One person tips and wheels our generator by a folding handle. This part ties the handle's bracket to the frame's top tube.

Datum is the tube's axis. The tube is 25.4 mm across. Two upright M8 bolts pass through its middle, 48 mm apart, in steel sleeves that let them be tightened hard; their flanges are 18 mm across.

The bracket is a steel channel 32 mm wide. It ends 17.7 mm outboard of the axis and reaches from 21.3 below it to 15.7 above. The handle's pivot is 34.7 mm outboard. When the handle hangs, a rubber buffer stops against this part's underside, 16.7 mm below the axis and from 7.7 to 11 mm outboard.

Lifting puts 250 N on the grip, 344 mm beyond the pivot: 250 × 379 = 95 N m about the tube.

The tube carries 0.07 mm of powder coat. Outdoor use; 30,000 a year.

95 N m would twist a single strap round the tube, so the part is a channel with one flange above the tube and one below. Their mid-planes are 29.4 apart, so each flange carries 95,000 / 29.4 = 3.2 kN, or 1.6 kN at each bolt. In 3.42 sheet that presses on the hole with 1,610 / (8 × 3.42) = 59 MPa.

The gap is 26.0 over a 25.4 tube. Powder coat of 0.07 on tube and saddle leaves 0.3, enough to slip it on; the bolts then close it.

The web stands 1.6 off the tube. That puts the start of the bend 10.9 from the bolts' centres, clear of their flanges, which reach 9.

It is stamped from S355 in a progressive die. The bracket is welded to the web and both are painted together. The web's bending is not calculated; a proof test at 250 N must show it.

CAD program (CadQuery, mm):

```python
"""Handle saddle. A channel round the top tube, whose two flanges carry the handle's moment to the bolts. The origin is the handle's pivot."""

import cadquery as cq

GA10 = 3.42
CLEAR = {3: 3.4, 4: 4.5, 5: 5.5, 6: 6.6, 8: 9}
FRAME_L = 520
FRAME_H = 444
FRAME_BOTTOM = 70.5
TUBE = 25.4
POST_X = (FRAME_L - TUBE) / 2
FRAME_TOP = FRAME_BOTTOM + FRAME_H
PIVOT_X = -282
PIVOT_Z = FRAME_TOP - 20
HANDLE_BOLT_Y = 24
BRACKET_X = (-16, 17)
BRACKET_ROOF = FRAME_TOP - PIVOT_Z
SADDLE_GAP = TUBE + 0.6  # slips over the tube with both powder coats on; the bolts then close it
SADDLE_FOOT = BRACKET_ROOF - SADDLE_GAP - GA10

top, tube_x, width = BRACKET_ROOF + GA10, -POST_X - PIVOT_X, 2 * HANDLE_BOLT_Y + 26
length = tube_x + 14 - BRACKET_X[1]

channel = (
    cq.Workplane("XY")
    .box(length - GA10, width, SADDLE_GAP, centered=(False, True, False))
    .edges("|Y and <X")
    .fillet(GA10)
    .translate((BRACKET_X[1] + GA10, 0, SADDLE_FOOT + GA10))
)

result = (
    cq.Workplane("XY")
    .box(length, width, top - SADDLE_FOOT, centered=(False, True, False))
    .edges("|Y and <X")
    .fillet(2 * GA10)
    .translate((BRACKET_X[1], 0, SADDLE_FOOT))
    .cut(channel)
    .edges("|Z and >X")
    .fillet(4)
    .faces(">Z")
    .workplane(origin=(tube_x, 0, top))
    .pushPoints([(0, -HANDLE_BOLT_Y), (0, HANDLE_BOLT_Y)])
    .hole(CLEAR[8])
)
```
